The walking toy's foot needs a visible sole that closes it from below, ties the boot to the roller frame and lets two rollers through. Both feet use the same one, 40,000 a year. Datum: the sole's underside, y toward the heel.

- Rollers: 13.5 across and 11 wide, axles at z 4.25, y −22 and 16.5. They carry the weight; the table is at z −2.5.
- Roller frame: a flat web, 0.6 thick and 12.8 wide, rests on the sole's floor. Its ends are at y −14 (inside a notch 6.1 wide) and y 8.8.
- Boot: its skirt fits round an outline 26.4 wide with a half-round toe at y −35.8 and a heel at 27.6 with 10 mm corners, and its wall rests on a rim at z 2.2. Four boot tabs, 3.4 wide and 0.22 thick, fold under at y −22 and 13, reaching in to x ±10.1. They must stay off the table.

The colour must be on before forming.

The rollers bear the weight, so the sole only has to hold its shape and its neighbours. Coated steel strip, 0.3 mm thick, pressed to a shallow pan does that, and the 2.2 mm rim stiffens it.

Four recesses, 1.2 mm deep and 4.2 mm wide, take the boot's tabs and keep them about 1 mm above the underside. Their flanks lean 40 degrees off the upright, which lets the coated sheet flow in.

Each roller has a window 14.2 mm wide, so there is 1.6 mm on either side of it. The toe window runs from y −29.8 to −14 and the heel window from 8.8 to 23.5.

Their inner edges coincide with the ends of the frame's web. There a lip, 6 mm wide, is left standing in each window and folded back over the web. The metal comes out of the window's waste, and the frame is held without screws or welds that would mark the coating. The front lip sits in the frame's notch and keeps it from shifting sideways.

CAD program (CadQuery, mm):

```python
"""Sole."""

import math
import cadquery as cq

SOLE_T = 0.3
SOLE_W, TOE_Y, HEEL_Y, HEEL_R = 26.4, -35.8, 27.6, 10
SOLE_H, SOLE_EDGE = 2.2, 1.5
RECESS_Y, RECESS_X, RECESS_W, RECESS_H = (-22, 13), 11.7, 4.2, 1.2
WINDOW_W, TOE_WINDOW, HEEL_WINDOW = 14.2, (-29.8, -14), (8.8, 23.5)
LIP_W = 6
LIP_L = 2
CARRIER_T = 0.6


def sole_form(grow, rim=SOLE_H):
    """The pan, with four recesses for the boot's tabs."""
    half, toe, heel, r = SOLE_W / 2 + grow, TOE_Y - grow, HEEL_Y + grow, HEEL_R + grow
    form = (
        cq.Workplane("XY", origin=(0, 0, -grow))
        .moveTo(-half, toe + half)
        .threePointArc((0, toe), (half, toe + half))
        .lineTo(half, heel - r)
        .tangentArcPoint((half - r, heel), relative=False)
        .lineTo(r - half, heel)
        .tangentArcPoint((-half, heel - r), relative=False)
        .close()
        .extrude(rim + grow)
        .faces("<Z")
        .edges()
        .fillet(SOLE_EDGE + grow)
    )
    # the recesses widen downwards, so they are drawn at their foot
    depth = RECESS_H + 0.1
    foot = RECESS_W - 0.93 * grow + 2 * depth * math.tan(math.radians(40))
    recesses = (
        cq.Workplane("XY", origin=(0, 0, RECESS_H - grow - depth))
        .pushPoints([(side * (RECESS_X + 4), y) for side in (1, -1) for y in RECESS_Y])
        .slot2D(8 + foot, foot)
        .extrude(depth, taper=40)
    )
    return form.cut(recesses)


def window(ends):
    """The cutter of a roller's window."""
    return (
        cq.Workplane("XY")
        .box(WINDOW_W, ends[1] - ends[0], 2)
        .edges("|Z")
        .fillet(0.6)
        .translate((0, (ends[0] + ends[1]) / 2, 0))
    )


def lip(root, way):
    """A lip that bends up from the window's end and back over the sole. way: the side (1 or -1) of the window along y."""
    inner, outer = CARRIER_T / 2, CARRIER_T / 2 + SOLE_T
    tip = root - way * LIP_L
    return (
        cq.Workplane("YZ", origin=(-LIP_W / 2, 0, 0))
        .moveTo(root, 0)
        .threePointArc((root + way * outer, outer), (root, 2 * outer))
        .lineTo(tip, 2 * outer)
        .lineTo(tip, outer + inner)
        .lineTo(root, outer + inner)
        .threePointArc((root + way * inner, outer), (root, SOLE_T))
        .close()
        .extrude(LIP_W)
    )


result = (
    sole_form(0)
    .cut(sole_form(-SOLE_T, SOLE_H + 1))
    .cut(window(TOE_WINDOW))
    .cut(window(HEEL_WINDOW))
    .union(lip(HEEL_WINDOW[0], 1))
    .union(lip(TOE_WINDOW[1], -1))
)
```
